Insulate the lower end of a four-tooth motor stator and carry its terminals. Heights run from the stack's end face, away from the stack; angles are seen from that side, with teeth at 0°, 90° and so on.

The stack is 10 mm thick. Its teeth are 5 mm wide and widen into shoes 15 mm from the axis; the slot floors lie 8.5 mm from it. A second bobbin lines the slots' far half. Each tooth gets 60 turns of 0.4 mm wire, building up 3.5 mm.

A 14 mm tube passes through the centre. A circuit board with a 14.6 mm hole rests on your part at 5 mm. Three 1 mm pins stand 10.5 mm from the axis at 45°, 225° and 315°, from −0.4 to 7.6 mm. Wire must be wrapped round them below the board.

Plastic must be UL 94 V-0. We build 200,000 a year.

Live wire lies directly on this part, so it is PBT-GF30 V0, injection moulded round the three pins.

The end plate and slot liners are 0.8 mm thick. The liners reach 4.9 mm into the slots, 0.1 mm short of the middle, so the two bobbins can't meet before they seat. They have 0.6° of draft and leave the mould along the axis.

Four cheeks, 13.8 mm wide, stand 3.5 mm above the plate and hold the coils' full build. They end 0.7 mm below the board. A collar rises to 5 mm as the board's seat; its 14.4 mm bore clears the tube.

The pins stand in lugs, 1.2 mm off the collar, so that wire can pass behind them. The lugs end at 2.4 mm, which leaves 2.6 mm of bare pin for wrapping. They also reach 1.2 mm into the slots, so each pin is held over 2.8 mm.

The part in FreeCAD (millimetres):

```python
"""Lower bobbin. Its collar is the board's seat, and three lugs hold the pins off it, so that the wire can be wrapped round them.

The part is drawn from the stack's end face, with z away from the stack. STACK_Z, BOARD_Z and PIN_Z are heights in the whole motor, which run the other way;
PIN_ANGLES are seen from the stack's side, so the code negates them: 135, 315 and 45 become 225, 45 and 315.
"""

from math import cos, radians, sin, tan
import FreeCAD as App
import Part
from FreeCAD import Vector

DRAFT = 0.6
POLES, SHEETS, SHEET_T, STACK_Z = 4, 20, 0.5, 18
TOOTH_W = 5
TOOTH_ROOT = 9.5
TOOTH_END = 15
LINER, LINER_PLAY, LINER_DEPTH, CHEEK_T, CHEEK_W, CHEEK_H = 0.8, 0.1, SHEETS * SHEET_T / 2 - 0.1, 1.2, 13.8, 3.5
COLLAR_D = 17.6
COLLAR_BORE = 14.4
COIL_END, COIL_SIDE = TOOTH_END - LINER - LINER_PLAY, TOOTH_W / 2 + LINER + LINER_PLAY
PIN_D, PIN_R, PIN_Z, PIN_L = 1, 10.5, 10.4, 8
PIN_ANGLES = (135, 315, 45)  # two take the winding's ends; the third keys and steadies the board
LUG_W, LUG_ROOT, LUG_H, LUG_DEPTH = 2.6, 8.6, 2.4, 1.2
BOARD_Z = 13

ORIGIN, Z_AXIS = Vector(0, 0, 0), Vector(0, 0, 1)


def polar(r, angle, z=0):
    return Vector(r * cos(radians(angle)), r * sin(radians(angle)), z)


def closed_wire(points, z=0):
    return Part.makePolygon([Vector(x, y, z) for x, y in points + points[:1]])


def root_at(side):
    """Where a liner's wall at this distance from the tooth's middle meets its sloping floor, which is drawn in from the slot's floor by as much as the wall is from the tooth."""
    return TOOTH_ROOT + (side - TOOTH_W / 2) * tan(radians(22.5))


def liner_outline(inset=0):
    """The liner of the winding slot between the teeth on +x and +y, drawn in by the inset."""
    outer, inner = TOOTH_W / 2 + LINER_PLAY + inset, COIL_SIDE - inset
    end, tip = TOOTH_END - LINER_PLAY - inset, CHEEK_W / 2 - inset
    half = [(root_at(outer), outer), (end, outer), (end, tip)]
    half += [(COIL_END + inset, tip), (COIL_END + inset, inner), (root_at(inner), inner)]
    return half + [(y, x) for x, y in reversed(half)]


def bobbin(collar_h):
    """End plate on z = 0 with liners that reach to the middle of the slots; a collar and four cheeks keep the coils."""
    root, end, side = root_at(COIL_SIDE), COIL_END, COIL_SIDE
    quarter = [(end, side), (root, side), (side, root), (side, end)]
    outline = []
    for i in range(POLES):
        outline += quarter
        quarter = [(-y, x) for x, y in quarter]
    plate = Part.Face(closed_wire(outline)).extrude(Vector(0, 0, LINER))
    bore = Part.makeCylinder(COLLAR_BORE / 2, LINER)
    plate = plate.cut(bore)

    cheek = Part.makeBox(CHEEK_T, CHEEK_W, LINER + CHEEK_H, Vector(end, -CHEEK_W / 2, 0))
    liner = Part.makeLoft([
        closed_wire(liner_outline()),
        closed_wire(liner_outline(LINER_DEPTH * tan(radians(DRAFT))), -LINER_DEPTH),
    ], True)
    walls = []
    for i in range(POLES):
        walls += [shape.rotated(ORIGIN, Z_AXIS, i * 360 / POLES) for shape in (cheek, liner)]

    height = collar_h - LINER
    draft = height * tan(radians(DRAFT))
    base = Vector(0, 0, LINER)
    collar = Part.makeCone(COLLAR_D / 2, COLLAR_D / 2 - draft, height, base)
    collar = collar.cut(Part.makeCone(COLLAR_BORE / 2, COLLAR_BORE / 2 + draft, height, base))
    return plate.multiFuse(walls + [collar])


def bobbin_pins():
    return [make_winding_pin().translated(polar(PIN_R, -angle, STACK_Z - PIN_Z - PIN_L)) for angle in PIN_ANGLES]


def make_winding_pin():
    """Its knurl is drawn smooth"""
    return Part.makeCylinder(PIN_D / 2, PIN_L)


part = bobbin(STACK_Z - BOARD_Z)
a = Vector(LUG_ROOT, -LUG_W / 2, -LUG_DEPTH)
b = Vector(PIN_R, -LUG_W / 2, -LUG_DEPTH)
tip = Vector(PIN_R + LUG_W / 2, 0, -LUG_DEPTH)
c = Vector(PIN_R, LUG_W / 2, -LUG_DEPTH)
d = Vector(LUG_ROOT, LUG_W / 2, -LUG_DEPTH)
lug_wire = Part.Wire([
    Part.LineSegment(a, b).toShape(),
    Part.Arc(b, tip, c).toShape(),
    Part.LineSegment(c, d).toShape(),
    Part.LineSegment(d, a).toShape(),
])
lug = Part.Face(lug_wire).extrude(Vector(0, 0, LUG_DEPTH + LUG_H))
part = part.multiFuse([lug.rotated(ORIGIN, Z_AXIS, -angle) for angle in PIN_ANGLES])
for pin in bobbin_pins():
    part = part.cut(pin)

result = part.removeSplitter()
Part.show(result)
```
